Datum: the drone's middle, nose toward −y, z = 0 on the rail tops.
- Job: ties two frame rails together, carries three small instruments and keeps a lift-out tank from sliding forward.
- Rails: 20 mm wide, centred on x = ±150, each with holes for 3.2 mm blind rivets at y = −135 and −107.
- Tank: front face at y = −87, 244 mm wide below the rail tops. It lifts straight up and pushes forward with about 19 N on a 10 degree slope.
- Instruments, taped on top, 92 g together: a compass, 30 mm square, at (0, −128); two units of 56 × 40 mm at (±55, −158).
- Cables rise at x = ±99, y = −176.
- An end block starts at y = −203 in the middle, and at y = −172 beside the rails.
- Rain and spray. 500 a year.

One bent sheet can do all three jobs. Aluminium suits it because it does not disturb the compass, and at 500 a year laser cutting and one bend need no special tool.

The sheet is 1.5 mm thick and lies on both rails, with two rivets in each. Its rear edge turns down 26 mm. This flange stands 3 mm ahead of the tank, guides it on its way in and stiffens the plate across the span. It is 274 mm wide, so it drops between the rails with 3 mm free at each end.

Toward the nose the plate narrows from 314 to 140 mm. That leaves the rising cables a way past both corners and keeps the sheet clear of the end block, while the instruments still find their seats. Two windows of 44 × 28 mm are cut beside the compass. The piece is anodised against the spray.

CAD program (CadQuery, mm):

```python
"""Front deck."""

import math
import cadquery as cq

CLEAR = {3: 3.4, 4: 4.5, 5: 5.5}  # clearance holes
RAIL_X = 150
RAIL_W = 20
RAIL_IN, RAIL_OUT = RAIL_X - RAIL_W / 2, RAIL_X + RAIL_W / 2
DECK_T, DECK_Y = 1.5, (-186, -90)
DECK_RIVETS = [(x, y) for x in (-RAIL_X, RAIL_X) for y in (-135, -107)]


def both_sides(half):
    """A closed outline from its right half."""
    return [*half, *[(-x, y) for x, y in reversed(half) if x]]


t = DECK_T
ear = DECK_Y[1] - 7
bend_y = DECK_Y[1] - 2 * t  # the bend starts here, with an inside radius of one thickness
lip_z = t - 26

deck = (
    cq.Workplane("XY")
    .polyline(both_sides([
        (70, DECK_Y[0]),
        (110, -149),
        (RAIL_OUT - 3, -149),
        (RAIL_OUT - 3, ear),
        (RAIL_IN - 3, ear),
        (RAIL_IN - 3, bend_y),
    ]))
    .close()
    .extrude(t)
)
deck = deck.edges("|Z").filter(lambda e: abs(e.Center().x) < 120).fillet(6)
deck = deck.edges("|Z and (<X or >X)").fillet(3)
deck = (
    deck.edges("|Z")
    .filter(lambda e: abs(e.Center().x) < RAIL_IN and abs(e.Center().y - ear) < 0.01)
    .fillet(1)
)

rivets = cq.Workplane("XY").pushPoints(DECK_RIVETS).circle(CLEAR[3] / 2).extrude(t)
windows = (
    cq.Workplane("XY")
    .pushPoints([(-112, -124), (112, -124)])
    .rect(44, 28)
    .extrude(t)
    .edges("|Z")
    .fillet(5)
)
deck = deck.cut(rivets).cut(windows)

# The flange guides the tank.
s = math.sqrt(0.5)
flange = (
    cq.Workplane("YZ")
    .moveTo(bend_y, t)
    .threePointArc((bend_y + 2 * t * s, -t + 2 * t * s), (DECK_Y[1], -t))
    .lineTo(DECK_Y[1], lip_z)
    .lineTo(DECK_Y[1] - t, lip_z)
    .lineTo(DECK_Y[1] - t, -t)
    .threePointArc((bend_y + t * s, -t + t * s), (bend_y, 0))
    .close()
    .extrude(RAIL_IN - 3, both=True)
    .edges("|Y and <Z")
    .fillet(3)
)

result = deck.union(flange)
```
